Water gets into a drone's arm tubes at the open fold. This part stops it before it reaches the electronics at the tubes' other ends.

It must serve two bores, 37 and 38 mm. From the tube's axis, along one diameter, three leads pass through it: two of 4 mm at +3.6 and -3.6 mm, and one of 2.5 mm at +10 mm. The leads already wear their plugs, which are far larger than the leads.

It sits beyond locating holes whose far edges are up to 17 mm inside the tube's end, yet a finger must be able to push it home, no deeper than about 40 mm. It sees rain, pesticide, hose water and vibration, and carries no load. Ten go in each machine: 20,000 a year.

One part has to seal two bores, so it must squeeze well: EPDM, which stands weather and water, pressed in a mould.

It is a cup 39 mm across and 9 mm long. The 4 mm rim can give, and the 5 mm floor grips the leads. The leading edge tapers by 2 mm in radius, so that a finger can start it in the tube. The lead holes are a tenth smaller than the leads, 3.6 and 2.25 mm, and close round them.

The plugs can't pass such holes, so a slit runs from the farthest hole through the other two and out at the rim. The bung is opened, laid round the leads and pushed in. The slit is cut with a blade after moulding and has no width, so the model doesn't show it. Even in the 38 mm bore the rim's circumference must shorten by π x 1 = 3.1 mm, which shuts it at the rim.

In the floor a moulded slit, 0.8 mm wide, wouldn't surely shut. Across its middle would lie 39 - 0.8 = 38.2 mm of rubber, so in the 38 mm bore the slit's faces would meet with only 0.2 mm to spare, and because of the taper they would do so only in the last 1.2 mm of the floor's 5 mm. The leads, 0.4 mm thicker than their holes, push the faces apart, and water could pass between them. The blade leaves all 39 mm of rubber, so the bore's squeeze of 1 mm has only the leads' 0.4 mm to close. The other 0.6 mm presses the faces together, and despite the taper they meet in the last 1.6 mm of the floor.

The model, in CadQuery:

```python
"""Arm bung."""

import cadquery as cq

POWER_LEAD_D = 4
THIN_LEAD_D = 2.5
BUNG_D, BUNG_LONG, BUNG_T, BUNG_WALL = 39, 9, 5, 4  # shuts a tube against water from the fold
LEAD_LANE, SIGNAL_LANE = 3.6, 10  # the leads' ways beside the arm's axis

r = BUNG_D / 2
cup = (
    cq.Workplane("XZ")
    .polyline([
        (0, 0), (r - 2, 0), (r, BUNG_T - 1), (r, BUNG_LONG), (r - BUNG_WALL, BUNG_LONG), (r - BUNG_WALL, BUNG_T),
        (0, BUNG_T),
    ])
    .close()
    .revolve(360, (0, 0), (0, 1))
    .copyWorkplane(cq.Workplane("XY"))
    .pushPoints([(0, LEAD_LANE), (0, -LEAD_LANE)])
    .circle(0.9 * POWER_LEAD_D / 2)
    .cutBlind(BUNG_T)
    .copyWorkplane(cq.Workplane("XY"))
    .pushPoints([(0, SIGNAL_LANE)])
    .circle(0.9 * THIN_LEAD_D / 2)
    .cutBlind(BUNG_T)
)
# After moulding, a blade slits floor and rim along x = 0, from the hole at -LEAD_LANE through the other two and out at +y.
# The cut has no width, so it isn't modelled. It is opened to take leads that have their plugs on, and the tube squeezes it shut

result = cup
```
